While placing a one-handed block clamp, the user hooks a finger under this piece and pulls the clamp's beam up towards the grip with 100 N. It lies in a plane leaning 45 degrees out from upright through the beam's axis, and is welded to two rounded corners. One is on the rear jaw's boss, 21.4 mm from the axis, where the boss is full size from 18 to 31 mm ahead of the jaw's face. The other is on the beam, 16.4 mm from the axis, and the beam ends at 254 mm. The grip travels with the width setting: its foremost finger lies 57 mm ahead of the face at the shortest setting and 242 mm at the longest, with the other three behind it at 20 mm steps. At least one gloved finger must reach at every setting. It works outdoors, and 4,000 are needed a year.

A U of 6 mm rod does this with two bends in one plane. The legs stand 206 mm apart, at 29 and 235 mm, so the foremost finger finds the bar at the shortest setting and the next ones find it at the longest.

The two corners lie at different distances from the axis. The legs are therefore 23.6 and 28.6 mm long, which keeps the bar parallel to the beam with about 20 mm or more free beneath it. Both bends have a 10 mm radius and leave over 13 mm of straight leg to hold while bending.

Taken as simply supported, the bar sees 100 x 206 / 4 / 21.2 = 243 MPa. S355 covers that even before the stiff ends help, and S235 would not. The rod is powder coated after welding.

The model, in CadQuery:

```python
"""Bail, drawn upright; it is welded on leaning 45 degrees.

Origin: where the centrelines of rear leg and bar would meet, 29 mm ahead of the
rear jaw's face and 45 mm out from the beam's axis. X runs forward, Z away from the beam.
"""

from math import sqrt
import cadquery as cq

BOSS_W = 32
BOSS_R = 3
BEAM_W = 25
TUBE_R = 3
BAIL_D = 6
BAIL_R = 10
BAIL_L = 206
BAIL_REACH = 45


def bail_leg(half, corner):
    """Length of a leg that stands on the rounded corner of a square section."""
    return BAIL_REACH - (half - corner) * sqrt(2) - corner


REAR_LEG, FRONT_LEG = bail_leg(BOSS_W / 2, BOSS_R), bail_leg(BEAM_W / 2, TUBE_R)

path = (
    cq.Workplane("XZ")
    .moveTo(0, -REAR_LEG)
    .lineTo(0, -BAIL_R)
    .tangentArcPoint((BAIL_R, 0), relative=False)
    .lineTo(BAIL_L - BAIL_R, 0)
    .tangentArcPoint((BAIL_L, -BAIL_R), relative=False)
    .lineTo(BAIL_L, -FRONT_LEG)
)

bail = cq.Workplane("XY", origin=(0, 0, -REAR_LEG)).circle(BAIL_D / 2).sweep(path)

result = bail
```
